In a dry-type transformer, steel clamps grip the upper and lower yokes of the core. This part runs up the face of a core leg, inside the coil, and ties an upper clamp to a lower one.

- Measured from the leg's axis, the leg's flat face is at 141 mm and is 100 mm wide. The clamps' inner faces are at 157 mm.
- A 0.8 mm insulating sheet has to fit between this part and the leg.
- The coil's inner tube has a radius of 160 mm about the same axis. This part should centre it.
- M16 bolts, 25 mm long, come from outside through the clamps' 12 mm webs, at ±690 and ±840 mm from the leg's mid-height.
- When the core and coils are hoisted by the upper clamps, 4.9 t hangs on six of these parts.
- Four M16 jack bolts under the upper clamps press each coil down toward the lower ones. Each of these parts takes the pull of two.
- The air around it may reach 180 °C.
- Yearly need: 240.

Only 16 mm is free between clamp and leg, and the insulation takes 0.8 of it. I use bright drawn flat bar, 50 × 15, which is never over size and leaves 0.2 mm. Hot-rolled bar may be 0.5 mm thicker, and then it doesn't fit. There is no room for nuts behind it, so the bar itself is tapped M16 at the four bolt places. A bolt reaches 25 − 12 = 13 mm into the 15 mm thread and stops 2 mm short of the insulation.

The width centres the coil across the yokes. The bar's outer corners lie √(157² + 25²) = 159 mm from the axis, 1 mm inside the coil's tube. Along the yokes the bar alone doesn't centre it: there the tube can shift √(160² − 157²) − 25 = 5.8 mm before it meets a corner. A bar 60 mm wide would hold it there too, but its corners would lie √(157² + 30²) = 159.8 mm from the axis, too close to the tube for the coil to be lowered over them. So I ask the core's designer to glue a strip of glass laminate for 180 °C to each side of the leg, which is 140 mm from the axis. Each strip is 20 mm wide, as long as the coil's tube, 1160 mm, and milled to stand 19 mm off the leg with its glue. Its corners lie √(159² + 10²) = 159.3 mm from the axis, which leaves 0.7 mm. The model doesn't have these strips yet; it shows only the bar.

Each bar carries 4900 × 9.81/6 = 8 kN in hoisting. At a bolt hole (50 − 16) × 15 = 510 mm² remain, so the stress is 16 MPa. The pull of two jack bolts comes on top. At 100 MPa, which S235 bears well at 180 °C, the bar carries 51 kN, and (51 − 8)/2 = 21.5 kN is left for each jack bolt. Plain S235 is enough if these are tightened to no more than 20 kN, about 60 N m. The bar is sawn to 1750 mm, 35 mm beyond the last holes, and painted with its threads masked.

CAD program (CadQuery, mm):

```python
"""Tie plate. Ties the upper clamp to the lower one against the jack bolts, and centres the coil across the yokes.

y runs up the leg from its mid-height; z = 0 is on the clamps' inner faces, and z points to the leg.
"""

import cadquery as cq

YOKE_PITCH = 1530
TIE_W = 50
TIE_T = 15
TIE_BOLT = 75
TIE_L = YOKE_PITCH + 2 * TIE_BOLT + 70
BOTH = (-1, 1)

d = 16
holes = [(0, end * YOKE_PITCH / 2 + k * TIE_BOLT) for end in BOTH for k in BOTH]

result = (
    cq.Workplane("XY")
    .rect(TIE_W, TIE_L)
    .extrude(TIE_T)
    .faces(">Z")
    .workplane(origin=(0, 0, TIE_T))
    .pushPoints(holes)
    .hole(d)
)
```
